This carrier holds the control electronics low in the hull. Origin: vehicle centreline at the middle wheel axis; x rearward, y right.

- Rests on rails 20 wide, y ±160; M6 screws at x −284, −160, −12, 92
- Seven boards 86 × 56, M3 holes 78 × 48: long side across at (−152; 0, ±110), lengthwise at (36; ±45, ±120). Pins project 1 mm below. Heat feet, up to 8 W each, M3: x −176, y −112/−98/−2/12; x −128, y 98/112; x 34/48, y −96/−21/69/144
- Power board 200 × 84, long side across, at (−66, 62), M3 ±32/±96 along, ±38 across
- M4 pairs along x: ±47 about (−238, ±106), ±36 about (−66, −132)

Room: x −315 to 108, y ±175. A 120 mm brake disc on a lengthwise axis at y 0, 47 above the rails, stands at x −231 to −225; its shaft ends at −207. Both are in place when the carrier is lowered in from above. Twenty a year.

Seven boards bring up to 7 × 8 = 56 W, which must reach the rails. So the carrier is one piece of 6061 aluminium, 396 × 340 mm, with a 4 mm floor that lies flat on both rails under eight M6 screws.

The boards need air under their pins. At 20 a year I mill the tray from plate and leave 36 bosses standing, 7 mm in diameter and 4 mm high. That saves the fitter 36 loose spacers, and each M3 thread there gets 8 mm of metal through boss and floor. The heat feet sit directly on the floor between the bosses.

The brake disc dips 13 mm below the rails, so the front edge has a notch 124 mm wide and 90 mm deep, which also ends behind the shaft. The edges stay 5 mm clear of the hull sides.

CAD program (FreeCAD, mm):

```python
"""Electronics tray. x and y are the brief's; z is the height above the ground, with the rails' tops at 163."""

import math

import FreeCAD as App
import Part
from FreeCAD import Vector


def polar(r, angle, centre=(0, 0)):
    return (centre[0] + r * math.cos(math.radians(angle)), centre[1] + r * math.sin(math.radians(angle)))


def grid(us, vs):
    return [(u, v) for u in us for v in vs]


def both(size, about=0):
    return (about - size, about + size)


def swung(points, angle, centre=(0, 0)):
    return [polar(math.hypot(u, v), math.degrees(math.atan2(v, u)) + angle, centre) for u, v in points]


CLEAR = {3: 3.4, 4: 4.5, 5: 5.5, 6: 6.6, 8: 9, 10: 11}
DISC_R = 60
TRAY_Z = 163
TRAY_T = 4
BOSS_H = 4
TRAY_X, TRAY_RAIL_Y, TRAY_RAIL_W, TRAY_SCREWS = (-294, 102), 160, 20, (-284, -160, -12, 92)
TRAY_MOUNTS = grid(TRAY_SCREWS, both(TRAY_RAIL_Y))
DRIVE_BOARD = (86, 56)
POWER_BOARD = (200, 84)
SERVO_AT = (5, 2)
BRIDGE_LEG = (20, 28)
BRIDGE_SCREWS = grid(both(7, SERVO_AT[0]), (sum(BRIDGE_LEG) / 2,))
TRAY_BOARDS = {
    "front left": (-152, -110, 90),
    "front right": (-152, 110, 270),
    "turret": (-152, 0, 90),
    "middle left": (36, -120, 0),
    "rear left": (36, -45, 0),
    "rear right": (36, 45, 0),
    "middle right": (36, 120, 0),
}
POWER_AT, CONTACTOR_AT, COMPUTER_AT, CONVERTER_AT = (-66, 62, 90), (-66, -132), (-238, 106), (-238, -106)
UNIT_BOLTS, CONTACTOR_BOLTS = grid(both(47), (0,)), grid(both(36), (0,))


def rect(u0, u1, v0, v1, r, a, b):
    """A block from z = a to b, with its upright edges rounded to r."""
    box = Part.makeBox(u1 - u0, v1 - v0, b - a, Vector(u0, v0, a))
    upright = [e for e in box.Edges if e.BoundBox.ZLength > (b - a) / 2]
    return box.makeFillet(r, upright)


def discs(points, d, a, b):
    return [Part.makeCylinder(d / 2, b - a, Vector(x, y, a)) for x, y in points]


def board_holes(size, at=(0, 0), angle=0):
    return swung(grid(both(size[0] / 2 - 4), both(size[1] / 2 - 4)), angle, at)


def power_board_holes(at=(0, 0), angle=0):
    return board_holes(POWER_BOARD, at, angle) + swung(grid(both(32), both(POWER_BOARD[1] / 2 - 4)), angle, at)


def make_electronics_tray():
    top = TRAY_Z + TRAY_T
    tray = rect(*TRAY_X, *both(TRAY_RAIL_Y + TRAY_RAIL_W / 2), 10, TRAY_Z, top)
    tray = tray.cut(rect(-320, -204, *both(DISC_R + 2), 12, TRAY_Z - 1, top + 1))

    points = power_board_holes(POWER_AT[:2], POWER_AT[2])
    points += [p for x, y, angle in TRAY_BOARDS.values() for p in board_holes(DRIVE_BOARD, (x, y), angle)]
    tray = tray.fuse(discs(points, 7, top, top + BOSS_H)).removeSplitter()

    bridges = [p for x, y, angle in TRAY_BOARDS.values() for p in swung(BRIDGE_SCREWS, angle, (x, y))]
    units = swung(UNIT_BOLTS, 0, COMPUTER_AT) + swung(UNIT_BOLTS, 0, CONVERTER_AT) + swung(CONTACTOR_BOLTS, 0, CONTACTOR_AT)
    low, high = TRAY_Z - 1, top + BOSS_H + 1
    holes = discs(points, 3, low, high)
    holes += discs(bridges, 3, low, high)
    holes += discs(TRAY_MOUNTS, CLEAR[6], low, high)
    holes += discs(units, 4, low, high)
    return tray.cut(holes)


result = make_electronics_tray()
Part.show(result)
```
